An oil pump of about 1 kg hangs inside its tank, below a steel cover plate with the motor on top. Design the piece that joins pump to plate and keeps the two shafts in line.

In mm from the shaft axis, heights from the pump's top face:

- Pump: 50 square, with a register of 22 bore, 2 deep, and M4 threads on a 32 circle at 0, 90, 180 and 270 degrees.
- Cover plate: underside at 90.46, opening 48.5. Four M4 screws go up through it on a 60 square.
- Motor: a 47.45 spigot reaches 3 below the plate.
- Shaft coupling: 10 across, fixed to the pump's shaft before this piece goes on from above.
- Tank: 39 free behind and left, below 76 high 34.

Oil stands up to 58 high, and a little may leak past the pump's shaft seal. Torque is 0.08 N m. 4,000 a year.

The load is small: 10 N on a tube wall of about 350 mm2 is 0.03 MPa. What counts is that both ends are true to one axis. I die cast the column in A380 aluminium with 2.5 mm walls and machine a register at each end.

The tube widens upward from 48 to 51 mm for draft. At the top a 74 mm square flange, 4 mm thick, takes the four screws, and a 47.5 mm register fits over the motor's spigot. At the foot a 21.95 mm spigot enters the pump.

The hole in the foot is 14 mm, so the column drops over the 10 mm coupling. The tube is 43 mm wide inside at the foot, which leaves room to drive the pump's screws from above.

Oil that leaks past the seal must not climb to the motor. Two 6 mm holes, 9 mm above the foot, keep the oil inside at the tank's level.

The model, in build123d:

```python
"""Pump column."""

import math
from build123d import *

DRAFT = 1
SLOPE = math.tan(math.radians(DRAFT))
DOWN = (Align.CENTER, Align.CENTER, Align.MAX)
M4_CLEAR = 4.5
PLATE_T = 2.5
PLATE_TOP = 165
PLATE_Z = PLATE_TOP - PLATE_T
MOTOR_SQ, MOTOR_SQ_R, MOTOR_SCREW_PITCH = 74, 8, 60
COLUMN_REGISTER = 47.5
SPIGOT_H = 3
SPIGOT_PLAY = 0.05
PUMP_Z = 10
RETAINER_H = 8
END_PLATE_H = 15
BODY_H = 36
GEAR_W = 3
END_PLAY = 0.04
GEAR_Z = PUMP_Z + RETAINER_H + END_PLATE_H
BODY_Z = GEAR_Z + GEAR_W + END_PLAY
BODY_TOP = BODY_Z + BODY_H
BODY_REGISTER = 22
BODY_REGISTER_H = 2
COLUMN_D, COLUMN_WALL, COLUMN_END, COLUMN_PCD = 48, 2.5, 4, 32
COLUMN_H = PLATE_Z - BODY_TOP
COLUMN_WIDE = COLUMN_D + 2 * SLOPE * COLUMN_H


def turned(*points):
    """A solid of revolution about z from (radius, height) corners."""
    with BuildPart() as solid:
        with BuildSketch(Plane.XZ):
            Polygon(*points, align=None)
        revolve(axis=Axis.Z)
    return solid.part


def drafted(length, width, radius, z, height):
    """A rounded block that narrows by the draft from z over the signed height."""
    with BuildPart() as block:
        with BuildSketch(Plane.XY.offset(z)):
            RectangleRounded(length, width, radius)
        extrude(amount=abs(height), dir=(0, 0, math.copysign(1, height)), taper=DRAFT)
    return block.part


def toward(angle, length):
    return Vector(length, 0, 0).rotate(Axis.Z, angle)


def square(pitch, x=0, y=0):
    return [(x + a * pitch / 2, y + b * pitch / 2) for a in (-1, 1) for b in (-1, 1)]


def motor_flange(z, height):
    return drafted(MOTOR_SQ, MOTOR_SQ, MOTOR_SQ_R, z, height)


COLUMN_SCREWS = [tuple(toward(90 * k, COLUMN_PCD / 2))[:2] for k in range(4)]
COLUMN_DRAIN_D, COLUMN_DRAIN_Z, COLUMN_HOLE = 6, 9, 14
COLUMN_SPIGOT, COLUMN_FOOT, COLUMN_RECESS = BODY_REGISTER - SPIGOT_PLAY, 0.3 - BODY_REGISTER_H, COLUMN_H - SPIGOT_H - 0.5


def column_blank():
    r, spigot, top = COLUMN_D / 2, COLUMN_SPIGOT / 2, COLUMN_WIDE / 2
    with BuildPart() as column:
        add(turned((0, COLUMN_FOOT), (spigot - 0.4, COLUMN_FOOT), (spigot, COLUMN_FOOT + 0.4), (spigot, 0), (r, 0),
                   (top, COLUMN_H - COLUMN_END - 1.5), (top + 1.5, COLUMN_H - COLUMN_END), (0, COLUMN_H - COLUMN_END)))
        add(motor_flange(COLUMN_H, -COLUMN_END))
        add(turned((0, COLUMN_FOOT), (COLUMN_HOLE / 2, COLUMN_FOOT), (COLUMN_HOLE / 2 + 0.3, COLUMN_END), (r - COLUMN_WALL - 1, COLUMN_END),
                   (r - COLUMN_WALL, COLUMN_END + 1), (top - COLUMN_WALL, COLUMN_RECESS), (COLUMN_REGISTER / 2, COLUMN_RECESS),
                   (COLUMN_REGISTER / 2, COLUMN_H), (0, COLUMN_H)), mode=Mode.SUBTRACT)
    return column.part


with BuildPart() as column:
    add(column_blank())
    with Locations(*[(x, y, COLUMN_H) for x, y in square(MOTOR_SCREW_PITCH)], *[(x, y, COLUMN_END) for x, y in COLUMN_SCREWS]):
        Cylinder(M4_CLEAR / 2, COLUMN_END, align=DOWN, mode=Mode.SUBTRACT)
    with Locations((0, 0, COLUMN_DRAIN_Z)):
        Cylinder(COLUMN_DRAIN_D / 2, 2 * COLUMN_D, rotation=(90, 0, 0), mode=Mode.SUBTRACT)

result = column.part
```
